Leads water from a grate in a buoy's floor up to a jet pump, and carries the pump.
- Datum: pump axis at the joint with the pump; y aft, z up (mm).
- Pump: flange 126 x 96, corners 20; spigot 88 across, 3 long; M5 bolts at x ±55, z ±22.
- Floor: flat, at z -50, with a 3 mm foam seal to be squeezed to 2. Intake window 88 x 106, centred at y -59.
- Screws of 4.8 mm come up through the floor at x ±55, y -17, -37, -81 and -101.
- The motor's housing, 50 across, reaches forward inside; its 31 mm lead tube leaves at the front, at y -117, through a grommet for a 36 mm hole in a 3 mm wall.
- Room: 131 wide, 51 above the axis.
- 13.5 l/s; 1.1 kg pump at 30 g, 330 N; 120 N thrust.
- No trapped air. Salt water, -10 to 55 °C. 1000 a year.

A hood with a flange and a foot does the whole job in one moulding. PP-GF30 is stiff, takes up almost no water and suits 1000 a year. The walls are 3 mm.

Inside, the hood is a half round of 44.5 mm radius over straight sides. Round the 50 mm motor that leaves about 5400 mm², so 13.5 l/s passes at only 2.5 m/s. The front corners are rounded by 9 mm inside.

The foot doesn't rest on its seal. Eight pads, 13 mm across and 2 mm high, stand hard on the floor and fix the seal's squeeze. Above each pad a boss 15 mm high gives the screw its thread. The spigot's seat has 0.3 mm of play all round.

A 2 mm hole in the roof near the front lets the air out. The hood opens downward and has 0.6° of draft; one slide forms the flange and another the lead's 36 mm hole.

CAD program (FreeCAD, mm):

```python
"""Intake duct. It stands on the tail's floor, over the grate; y runs aft and z up, from the middle of its flange."""

import math
import FreeCAD as App
import Part
from FreeCAD import Vector

LEG_END = 130
GRATE_Y = 185
GRATE_SCREW = (55, 42)
DUCT_SCREW = (GRATE_SCREW[0], 22)
PUMP_Y, PUMP_BOLT, FLANGE, FLANGE_T, DRAFT = 374, (55, 22), (126, 96, 20), 4, 1
DUCT_R = 41
DUCT_WALL = 3
PILOT_PLAY = 0.3
HOOD_R, HOOD_L, HOOD_EDGE, HOOD_DRAFT, BLEED_D, BLEED_Y = 44.5, 114, 9, 0.6, 2, -102  # the intake duct's inside, and the hole that lets its air out
FOOT = (124, 122, 8)
FOOT_BOSS = (10, 15)
FOOT_PAD = (13, 2)
NOSE_HOLE = 36
UP = Vector(0, 0, 1)
DOWN = Vector(0, 0, -1)


def corners(x, y):
    return [(x, y), (-x, y), (-x, -y), (x, -y)]


def lean(height, angle=DRAFT):
    return height * math.tan(math.radians(angle))


def profile(*points):
    """Half section (radius, y) of a round piece."""
    return Part.Face(Part.makePolygon([Vector(r, y, 0) for r, y in points + points[:1]]))


def pin(d, start, end, x=0, y=0):
    return Part.makeCylinder(d / 2, end - start, Vector(x, y, start))


def cored(d, mouth, floor, x=0, y=0):
    """A tapered hole for a tapping screw; d is its size half way down."""
    more = lean(abs(floor - mouth) / 2, 0.6)
    return Part.makeCone(d / 2 + more, d / 2 - more, abs(floor - mouth), Vector(x, y, mouth), UP if floor > mouth else DOWN)


def rounded_outline(x, y, r, inset=0, z=0):
    """A rectangle with round corners, drawn in by the inset."""
    arcs = [
        Part.makeCircle(r - inset, Vector(cx, cy, z), UP, 90 * i, 90 * (i + 1))
        for i, (cx, cy) in enumerate(corners(x / 2 - r, y / 2 - r))
    ]
    edges = []
    for arc, following in zip(arcs, arcs[1:] + arcs[:1]):
        start = arc.valueAt(arc.LastParameter)
        end = following.valueAt(following.FirstParameter)
        edges += [arc, Part.makeLine(start, end)]
    return Part.Wire(edges)


def rounded_plate(x, y, r, height):
    """A plate with round corners and drafted sides, narrower at its top."""
    return Part.makeLoft([rounded_outline(x, y, r), rounded_outline(x, y, r, lean(height), height)], True, True)


def bolt_holes():
    return [Part.makeCylinder(5.5 / 2, 5 * FLANGE_T, Vector(x, -2 * FLANGE_T, z), Vector(0, 1, 0)) for x, z in corners(*PUMP_BOLT)]


PILOT_R = DUCT_R + DUCT_WALL
SOCKET_R = PILOT_R + PILOT_PLAY
FOOT_Z = -FLANGE[1] / 2
FLANGE_FRONT = App.Placement(Vector(0, -FLANGE_T, 0), App.Rotation(UP, Vector(0, 1, -lean(1, HOOD_DRAFT))))
FOOT_SPOTS = [(x, y + GRATE_Y + LEG_END - PUMP_Y) for x, y in corners(*GRATE_SCREW) + corners(*DUCT_SCREW)]
NOSE_SEAT = App.Placement(Vector(0, -HOOD_L - DUCT_WALL, 0), App.Rotation(UP, Vector(0, -1, lean(1, HOOD_DRAFT))))


def hood_body(wall):
    """The hood that leads the water from the grate to the pump: its room, or with a wall its outside."""
    r, foot, top = HOOD_R + wall, FOOT_Z - (0 if wall else 1), HOOD_R + 2 * DUCT_WALL
    front, rear = -HOOD_L - wall, wall / 2 - FLANGE_T

    angle = math.radians(HOOD_DRAFT)
    right = Vector(r * math.cos(angle), 0, r * math.sin(angle))
    left = Vector(-right.x, 0, right.z)
    half = right.x + lean(right.z - foot, HOOD_DRAFT)
    roof = Part.Arc(right, Vector(0, 0, r), left).toShape()
    sides = Part.makePolygon([left, Vector(-half, 0, foot), Vector(half, 0, foot), right])
    hood = Part.Face(Part.Wire([roof] + sides.Edges)).extrude(Vector(0, -2 * HOOD_L, 0))

    points = [
        Vector(-2 * r, y + s * lean(z, HOOD_DRAFT), z)
        for y, s, z in ((front, 1, foot - 1), (rear, -1, foot - 1), (rear, -1, top), (front, 1, top))
    ]
    side_view = Part.Face(Part.makePolygon(points + points[:1]))
    hood = hood.common(side_view.extrude(Vector(4 * r, 0, 0)))

    # the front face's edges, but for the one at the foot
    edges = [e for e in hood.Edges if e.CenterOfMass.y < front + 2 and e.CenterOfMass.z > foot + 1]
    return hood.makeFillet(HOOD_EDGE + wall, edges)


# all that lies ahead of the flange
ahead = Part.makeBox(200, 200, 200, Vector(-100, -100, -200)).transformed(FLANGE_FRONT.toMatrix())

flange = rounded_plate(*FLANGE, FLANGE_T + 1)
flange.Placement = App.Placement(Vector(0, -FLANGE_T - 1, 0), App.Rotation(Vector(1, 0, 0), -90))
flange = flange.cut(ahead)

foot = rounded_plate(FOOT[0], FOOT[1] + FOOT[2], FOOT[2], DUCT_WALL)
foot.translate(Vector(0, (FOOT[2] - FOOT[1]) / 2, FOOT_Z))
foot = foot.common(ahead)

duct = flange.multiFuse([foot, hood_body(DUCT_WALL).common(ahead)]).removeSplitter()

for (d, high), way in ((FOOT_BOSS, UP), (FOOT_PAD, DOWN)):
    duct = duct.multiFuse([Part.makeCone(d / 2, d / 2 - lean(high), high, Vector(x, y, FOOT_Z), way) for x, y in FOOT_SPOTS]).removeSplitter()

duct = duct.cut(hood_body(0))
duct = duct.cut([cored(4, FOOT_Z - FOOT_PAD[1], FOOT_Z + FOOT_BOSS[1], x, y) for x, y in FOOT_SPOTS])

socket = profile((0, -FLANGE_T - 2), (SOCKET_R - 0.08, -FLANGE_T - 2), (SOCKET_R, -0.4), (SOCKET_R + 0.3, 0), (0, 0))
duct = duct.cut(socket.revolve(Vector(0, 0, 0), Vector(0, 1, 0), 360))

duct = duct.cut(bolt_holes())
nose_hole = pin(NOSE_HOLE, -DUCT_WALL - 1, 1).transformed(NOSE_SEAT.toMatrix())
duct = duct.cut([nose_hole, pin(BLEED_D, HOOD_R - 1, HOOD_R + DUCT_WALL + 1, 0, BLEED_Y)])

result = duct.removeSplitter()
Part.show(result)
```
